Each drive wheel of a small toy car needs an axle, 400,000 a year. Positions run outward along it from the gearbox's worm plane. Two greased nylon bearings of 1.6 mm bore lie at -3.6 to -2.05 and at 5.4 to 8.2. A plastic gear with a 1.48 mm bore comes on from the inner end; its bore runs from -1.9 to 4.4, where the axle must stop it, and beyond that a recess 2.5 mm across reaches 5.25. The wheel's hub, also bored 1.48 mm, starts at 8.6 and its bore ends at 14.7; the tyre's middle is at 13.65. In the worst case a child presses the car down and pushes: 11 N down and 8 N along at the tread, with 80 mNm of torque. Rooms are dry, but the axle mustn't rust in storage.

The bearings settle the diameter at 1.5 mm. The tyre overhangs the outer bearing by 5.45 mm. The two forces make 14 N and bend the axle to about 225 MPa; with the torque's 120 MPa of shear the equivalent stress is about 305 MPa. That is near the yield of the steel, drawn C10C cold-heading wire with about 300 MPa, so a harder shove may bend it. Plastic would be far too weak here.

I head it from wire instead of turning it, because nearly the whole length is wire size and little metal is wasted. One blow raises a collar 2.3 mm across from x 4.4 to 5.0, which takes less than one wire diameter of length. The gear is pressed up to it, and it clears the gear's recess by 0.1 mm all round.

The same blow points both ends, so that they enter the tight bores. The axle runs from x -3.4 to 14.7, where the hub's floor stops on it. Both seats are then knurled to carry the torque, and a coating keeps off rust. On smooth seats, a press of 0.02 mm in plastic that creeps couldn't be trusted with 80 mNm. The straight knurls run from x -0.5 to 3.9 and from 9.6 to 13.7, and are 1.56 mm across with their coating, so that the outer one still passes through the 1.6 mm bearing. Each has 24 ridges, 0.03 mm high. On the shorter knurl, 4.1 mm long, their flanks offer 3 mm² at a radius of 0.765 mm, so 80 mNm presses on the plastic with about 35 MPa; even ABS bears about 40.

CAD program (CadQuery, mm):

```python
"""Axle, drawn along z: z here is the x of the text, 0 in the gearbox's worm plane and growing toward the wheel."""

import cadquery as cq

LEAD = 0.3  # lead-in chamfers
AXLE_D = 1.5
AXLE_FROM = -3.4
AXLE_TO = 14.7
AXLE_COLLAR = (2.3, 4.4, 5)  # the output gear is pressed up to it: diameter, and x of its faces
AXLE_KNURLS = [(-0.5, AXLE_COLLAR[1] - 0.5), (9.6, AXLE_TO - 1)]  # under the output gear and under the hub
KNURL, KNURL_RIDGES = 0.03, 24  # how far a knurl stands out, coating included, and its number of ridges


def lathe(outline):
    """A body turned about z from its half section: radius, z."""
    return cq.Workplane("XZ").polyline(outline).close().revolve(360, (0, 0, 0), (0, 1, 0))


AXLE_PROFILE = [(0, AXLE_FROM), (AXLE_D / 2 - 0.2, AXLE_FROM), (AXLE_D / 2, AXLE_FROM + LEAD), (AXLE_D / 2, AXLE_COLLAR[1]),
                *((AXLE_COLLAR[0] / 2, x) for x in AXLE_COLLAR[1:]), (AXLE_D / 2, AXLE_COLLAR[2]), (AXLE_D / 2, AXLE_TO - LEAD), (AXLE_D / 2 - 0.2, AXLE_TO), (0, AXLE_TO)]

axle = lathe(AXLE_PROFILE)
for start, end in AXLE_KNURLS:
    ridges = (
        cq.Workplane("XY", origin=(0, 0, start))
        .polarArray(AXLE_D / 2 - KNURL, 0, 360, KNURL_RIDGES)
        .polygon(4, 4 * KNURL)
        .extrude(end - start)
    )
    axle = axle.union(ridges)

result = axle
```
